On this track unit the belt is tightened by a threaded rod beside the frame's bottom tube. Your part anchors the rod's eye to that tube.

The tube is steel, 50.8 mm outside with a 3 mm wall. Measured square from its axis, the rod's line lies 39 mm out. The eye is a ring 12 mm long with a 16.5 mm bore and 28 mm outside, its bore pointing at the tube's axis. It must swivel a little, stay put in mud and ice, and come off for service with pliers.

Reversing at full torque, on top of the belt's standing tension, pushes the rod against the anchor with up to 5 kN. Nothing may project inside the tube, where a slide works close by. Build rate: 3,000 a year.

The eye wants a round pin, 16 mm for its 16.5 mm bore. The force acts 13.6 mm off the tube's skin, so the root is the place to look after. I put a 22 mm collar there: 5,000 × 13.6 = 68 N·m gives 65 MPa in the collar, where a plain 16 mm pin would see 169 MPa right beside its weld. Past the collar the pin sees 5,000 × 6.2 / 402 = 77 MPa.

The collar does two more jobs. It ends 32.8 mm from the tube's axis, which holds the eye on the rod's line with 0.2 mm to spare, and its inner face rests on the tube and sets the depth for welding. Below it a 2.5 mm stub locates in a hole in the wall and stops short of the inside.

A 3.2 mm cross hole just beyond the eye takes a split pin. The peg is turned from S355 bar, which welds readily, and powder coated with the frame.

The model, in OpenSCAD:

```openscad
// Tension peg.

$fn = 96;

TUBE_D = 50.8;
FIT = 0.2;  // play between the collar and the eye
ROD_Y = 39;
PEG_D = 16;
PEG_END = 54;
EYE = [16.5, 28, 12];
COTTER_Y = 47;
COTTER_D = 3.2;

TUBE_R = TUBE_D / 2;
PEG_ROOT = TUBE_R - 2.5;
PEG_COLLAR = [22, ROD_Y - EYE[2] / 2 - FIT];

r = PEG_D / 2;
collar = PEG_COLLAR[0] / 2;

module peg() {
    rotate_extrude()
        polygon([
            [0, PEG_ROOT],
            [r, PEG_ROOT],
            [r, TUBE_R],
            [collar, TUBE_R],
            [collar, PEG_COLLAR[1]],
            [r, PEG_COLLAR[1]],
            [r, PEG_END - 1],
            [r - 1, PEG_END],
            [0, PEG_END],
        ]);
}

module cotter_hole() {
    translate([0, 0, COTTER_Y])
        rotate([0, 90, 0])
            cylinder(d = COTTER_D, h = 2 * PEG_D, center = true);
}

difference() {
    peg();
    cotter_hole();
}
```
